- At a robot arm's elbow, this part stands fast on the lower link and holds a still pulley up inside the forearm, which turns round it. Air tubes and wires pass up through it in a 4.5 mm bundle.
- Datum: the link's floor, which has a 16 mm hole on the elbow's axis. The floor is 9 mm thick, but only 3 mm over a 13 mm wide tube way that comes from the shoulder.
- Pulley: bore 15 mm, from 37.5 to 58.6 mm up, with a set screw in its hub.
- A plastic bush lines the tubes' way: 12 mm seat, 10.8 mm sleeve, a flange on top and a snap barb at the foot.
- Turning parts leave an 18 mm bore, and near the floor a 31.5 mm recess with screw heads down to 8.5 mm.
- The belt's two runs pull 480 N together, 50.7 mm up. Peak torque: an estimated 419 N × 11.9 mm = 5 N m.
- Make 600 a year, two per robot.

A slim hollow cantilever has to hold a belt steady inside an 18 mm bore. I turn it from stainless 303, 16 mm outside and 11 mm inside, which leaves 1 mm to the parts that turn round it.

Above the flange the belt bends it with 480 N × 43.7 mm = 21 N m. On a section modulus of 309 mm³ that is 68 MPa. At the belt it moves about 0.03 mm; in aluminium it would be nearly 0.08 mm.

The foot is a flange 30 mm across and 7 mm thick, which fits the recess and stays 1.5 mm under the screw heads. Six M3 screws come up through the thick floor into it. They leave a gap toward the shoulder, where the tubes pass. A 1.5 mm fillet eases the corner.

The pulley is pressed on with 0.04 mm of interference, and a flat for its set screw backs the fit. The bore is stepped to 12 mm at both ends, for the bush's seat and barb.

The model, in FreeCAD:

```python
"""Elbow post. Fast on the lower link, it reaches up into the forearm; its flange's seat lies on z = 0."""

import math
import FreeCAD as App
import Part
from FreeCAD import Vector

PULLEY_NECK = {"elbow": (34.5, 2.5), "post": (20, 5.3), "wrist": (30, 2)}  # diameter and length
SHAFT_FILLET = 1.5
LINK_Z = 651.5
FOREARM_Z = 697.5
LINK_FLOOR = (8, 11)
ELBOW_POST_D, ELBOW_POST_NECK, ELBOW_POST_BOLTS, CABLE_BORE = 16, 15, 24, 11
ELBOW_POST_FLANGE = (30, 7)
ELBOW_POST_ANGLES = (-120, -72, -24, 24, 72, 120)  # its screws stand in the thick floor, clear of the tubes' way
POST_PULLEY_H, POST_PULLEY_FACE, POST_PRESS = 2.5, 15.8, 0.04  # the fit holds over 15 N m, three times the peak
BUSH_D = 12
BUSH_SEAT_L = 6
BUSH_BARB_L = 2
FINE_BREAK = 0.3
PILOT_PLAY = 0.04
SET_SCREW_FLAT = 0.5


def polar(r, angle):
    return r * math.cos(math.radians(angle)), r * math.sin(math.radians(angle))


def disc(d, z0, z1, x=0, y=0):
    return Part.makeCylinder(d / 2, z1 - z0, Vector(x, y, z0))


def slab(x0, x1, y0, y1, z0, z1):
    return Part.makeBox(x1 - x0, y1 - y0, z1 - z0, Vector(x0, y0, z0))


def lead_in(z, d, size):
    """Chamfers the mouths of bores."""
    return Part.makeCone(d / 2 - size, d / 2 + size, 2 * size, Vector(0, 0, z - 2 * size))


def break_rim(part, z, size):
    """Chamfers the outer edge of the largest flat face at the height z."""
    faces = [f for f in part.Faces if isinstance(f.Surface, Part.Plane) and abs(f.CenterOfMass.z - z) < 1e-3]
    return part.makeChamfer(size, max(faces, key=lambda f: f.OuterWire.Length).OuterWire.Edges)


POST_PULLEY_T = PULLEY_NECK["post"][1] + POST_PULLEY_FACE
ELBOW_POST_SCREWS = [polar(ELBOW_POST_BOLTS / 2, a) for a in ELBOW_POST_ANGLES]
POST_NECK_H = FOREARM_Z + POST_PULLEY_H - LINK_Z - LINK_FLOOR[1]  # from the post's seat


def bush_seat(top):
    return [disc(BUSH_D, top - BUSH_SEAT_L - 1, top), lead_in(top, BUSH_D, FINE_BREAK)]


neck, top = POST_NECK_H, POST_NECK_H + POST_PULLEY_T
low, (flange_d, flange_t) = LINK_FLOOR[0] - LINK_FLOOR[1], ELBOW_POST_FLANGE

post = disc(ELBOW_POST_D - PILOT_PLAY, low, neck)
post = post.fuse(disc(flange_d, 0, flange_t)).removeSplitter()
rings = [e for e in post.Edges if isinstance(e.Curve, Part.Circle) and abs(e.CenterOfMass.z - flange_t) < 1e-3]
post = post.makeFillet(SHAFT_FILLET, [min(rings, key=lambda e: e.Curve.Radius)])
post = post.fuse(disc(ELBOW_POST_NECK + POST_PRESS, neck, top)).removeSplitter()
post = break_rim(post, top, FINE_BREAK)

cuts = [disc(CABLE_BORE, low, top)]
cuts += bush_seat(top)
cuts.append(disc(BUSH_D, low, low + BUSH_BARB_L + 0.3))  # step for the bush's barb
cuts.append(slab(ELBOW_POST_NECK / 2 - SET_SCREW_FLAT, ELBOW_POST_NECK, -ELBOW_POST_NECK, ELBOW_POST_NECK, neck + 0.5, neck + PULLEY_NECK["post"][1]))  # flat for the set screw that backs the fit
cuts += [disc(3, 0, flange_t, -x, -y) for x, y in ELBOW_POST_SCREWS]  # the flat faces the shoulder
for tool in cuts:
    post = post.cut(tool)

result = post.removeSplitter()
Part.show(result)
```
